When a pool cleaner reaches a wall, this piece must touch first and roll the head along it. It turns freely on a sleeve whose axis rises forward at 44° to the floor. Datum: the centre of the sleeve's lower shoulder, 194 mm above the floor.

The sleeve is 60.4 mm across at the lower shoulder, drafted to 60 at the top, and 20.6 long, between that shoulder, 64.4 across, and a stop ring, 64 across. Both neighbours turn relative to this piece.

The cleaner's soft disc reaches 34 mm ahead of the datum, close to the floor, and must not hit the wall first. The housing begins 85 mm back down the axis. Nothing may stand higher than 310 mm above the floor, for the carton.

The head pushes with about 15 N, several times a second. The piece drags through the water all day, in sun and chlorine, and gets dropped on paving. 60,000 a year.

Drops and constant bumping call for an impact grade of PP, UV-stabilised against the sun; it is also lighter than water, so the piece adds no load below the surface.

A closed dome would drag and weigh more, so I use a rim and three arched bands. Each band touches the hub and runs out to the rim at both ends, where it meets its neighbour. The bands are 20 mm deep at the hub and 11 mm at the rim, with a 5 mm bead along the top edge.

The rim is 285 mm across and lies 28 mm back from the shoulder. It then reaches 80 mm ahead of the datum, 45 mm past the disc, and its top is 278 mm above the floor. A flat wheel at mid-hub would stand at about 305 mm.

The hub is 20 mm long, and its bore narrows with the sleeve, from 61.4 mm at the bottom to 61 at the top. That leaves 0.5 mm of play all round and 0.3 mm at each end. Pushed at the rim it tips and rubs, so rolling is to be tested.

CAD program (CadQuery, mm):

```python
"""Deflector. Z runs up the sleeve's axis, and the datum lies at Z = 223.7. A station is a height on Z."""

import math
import cadquery as cq

WALL, PLAY = 2.5, 0.3
SWIVEL_R = 30.2
HUB_S, HUB_TOP_S, HUB_R = 224, 244, 35.5
RIM_OUT, RIM_IN, RIM_T = (140.5, 195.5), (133.5, 189), 4.4
BAND_ARC_R, BAND_BEAD, BAND_WEB, BAND_DEEP = 200, 5, 3.2, (20, 11)
DOME_R, BRIDGE_R = 127, 116
BUTT_R, BUTT_W, BUTT_FLARE = 130, 15, 10
GUSSET_TURN = 20


def polar(r, degrees):
    return cq.Vector(r * math.cos(math.radians(degrees)), r * math.sin(math.radians(degrees)), 0)


def lean(depth, degrees):
    return depth * math.tan(math.radians(degrees))


def about_z(shape, degrees):
    return shape.rotate((0, 0, 0), (0, 0, 1), degrees)


def turned(points):
    """A solid of revolution through (radius, height) points."""
    return cq.Workplane("XZ").polyline(points).close().revolve(360, (0, 0, 0), (0, 1, 0))


def dome(r):
    """The station of the bands' upper edge at a radius."""
    return HUB_TOP_S - 0.6 - DOME_R + math.sqrt(DOME_R ** 2 - max(0, r - HUB_R) ** 2)


def under_dome(drop, r0, r1, floor):
    start, middle, end = [(r, dome(r) - drop) for r in (r0, (r0 + r1) / 2, r1)]
    return (
        cq.Workplane("XZ")
        .moveTo(*start)
        .threePointArc(middle, end)
        .lineTo(r1, floor)
        .lineTo(r0, floor)
        .close()
        .revolve(360, (0, 0, 0), (0, 1, 0))
    )


def band():
    centre = cq.Vector(HUB_R - 0.8 + BAND_ARC_R, 0, 0)
    reach = math.degrees(math.acos((centre.x ** 2 + BAND_ARC_R ** 2 - BUTT_R ** 2) / (2 * centre.x * BAND_ARC_R)))
    b, w = BAND_BEAD / 2, BAND_WEB / 2
    sections = []
    for k in range(-7, 8):
        across = polar(1, 180 + reach * k / 7)
        at = centre + across * BAND_ARC_R
        deep = BAND_DEEP[0] + (BAND_DEEP[1] - BAND_DEEP[0]) * (k / 7) ** 2 - 1
        plane = cq.Plane(
            origin=(at.x, at.y, dome(at.Length)),
            xDir=across,
            normal=across.cross(cq.Vector(0, 0, 1)),
        )
        sections.append(
            cq.Workplane(plane)
            .moveTo(-b, -2.2)
            .threePointArc((0, 0), (b, -2.2))
            .lineTo(w, -5.2)
            .lineTo(w - 0.4, -deep)
            .threePointArc((0, -deep - 1), (0.4 - w, -deep))
            .lineTo(-w, -5.2)
            .close()
            .val()
        )
    return cq.Workplane(obj=cq.Solid.makeLoft(sections))


def butt_block(section, width, degrees, flare=0):
    """A drafted block on the -x bearing, through (radius, station) points; width is that at the rim's inner edge, and it flares toward the rim."""
    floor, height = RIM_IN[1] - 5, 24
    ends = []
    for out in (-12, 12):
        low = width / 2 + lean(5, degrees) + lean(out, flare)
        high = low - lean(height, degrees)
        ends.append(
            cq.Workplane("YZ", origin=(-RIM_IN[0] - out, 0, 0))
            .polyline([(-low, floor), (low, floor), (high, floor + height), (-high, floor + height)])
            .close()
            .val()
        )
    return cq.Workplane(obj=cq.Solid.makeLoft(ends, True)).intersect(turned(section))


def butt_room(grow=0):
    """The block is hollow from below, and the gap between its two bands runs on into the hollow."""
    start = cq.Vector(BUTT_R - 4, dome(BUTT_R) - 1.6, 0)
    end = cq.Vector(RIM_OUT[0] - 2, RIM_OUT[1] - 1.6, 0)
    floor = RIM_IN[1] - 4
    rooms = []
    for first, last, drop, width in ((0, 0.6, 0.3, 5.2), (0.42, 1, 0, BUTT_W - 5.4)):
        a = start + (end - start) * first + cq.Vector(-grow, grow - drop, 0)
        b = start + (end - start) * last + cq.Vector(grow, grow - drop, 0)
        rooms.append(butt_block([(a.x, a.y), (b.x, b.y), (b.x + 0.2, floor), (a.x - 0.2, floor)], width + 2 * grow, 2))
    return rooms[0].union(rooms[1])


def bridge():
    return (
        cq.Workplane("XY", origin=(-(BRIDGE_R + BUTT_R) / 2, 0, RIM_IN[1]))
        .box(BUTT_R - BRIDGE_R, BUTT_W / 2 - 0.6, 40, centered=(True, True, False))
        .intersect(under_dome(0.25, BRIDGE_R - 2, BUTT_R + 3, RIM_IN[1] - 5))
        .cut(under_dome(4, BRIDGE_R - 3, BUTT_R + 4, RIM_IN[1] - 6))
    )


def hub():
    """Where a band passes, its web takes the place of the hub's wall; two gussets tie them."""
    bore, under = SWIVEL_R + PLAY, HUB_TOP_S - 2.8
    body = (
        turned([(bore + 0.2, HUB_S), (bore + WALL, HUB_S), (bore + WALL + 0.3, under - 0.6), (HUB_R, under), (HUB_R - 0.1, HUB_TOP_S), (bore, HUB_TOP_S)])
        .faces(">Z")
        .edges(cq.selectors.RadiusNthSelector(-1))
        .fillet(1)
    )
    passage = cq.Workplane("XY", origin=(0, 0, HUB_S - 1)).cylinder(
        under - HUB_S + 1.1, HUB_R + 1, angle=2 * GUSSET_TURN, centered=(True, True, False)
    )
    gusset = (
        cq.Workplane(cq.Plane(origin=(bore + 3.5, 0, under + 0.4), xDir=(1, 0, 0), normal=(0, 0, -1)))
        .rect(6.9, 2.4)
        .extrude(under + 0.2 - HUB_S, taper=0.8)
    )
    for turn in (0, 120, 240):
        body = body.cut(about_z(passage, turn - GUSSET_TURN))
    for turn in (0, 120, 240):
        for side in (1, -1):
            body = body.union(about_z(gusset, turn + side * GUSSET_TURN))
    return body


def make_deflector():
    butt = butt_block([(BUTT_R - 1.2, dome(BUTT_R - 1.2) + 0.3), (BUTT_R - 0.8, RIM_IN[1] + 1), (RIM_IN[0] - 0.5, RIM_IN[1] - 1), RIM_OUT, (RIM_OUT[0] - 1, RIM_OUT[1] + 1.6)], BUTT_W, 0.8, BUTT_FLARE)
    run, rise = RIM_OUT[0] - RIM_IN[0], RIM_OUT[1] - RIM_IN[1]
    body = (
        cq.Workplane("XZ")
        .pushPoints([((RIM_OUT[0] + RIM_IN[0]) / 2, (RIM_OUT[1] + RIM_IN[1]) / 2)])
        .slot2D(math.hypot(run, rise) + RIM_T, RIM_T, math.degrees(math.atan2(rise, run)))
        .revolve(360, (0, 0, 0), (0, 1, 0))
        .union(hub())
    )
    for shape in (butt, band(), bridge()):
        for turn in (0, 120, 240):
            body = body.union(about_z(shape, turn))
    room = butt_room()
    for turn in (0, 120, 240):
        body = body.cut(about_z(room, turn))
    return body


result = make_deflector()
```
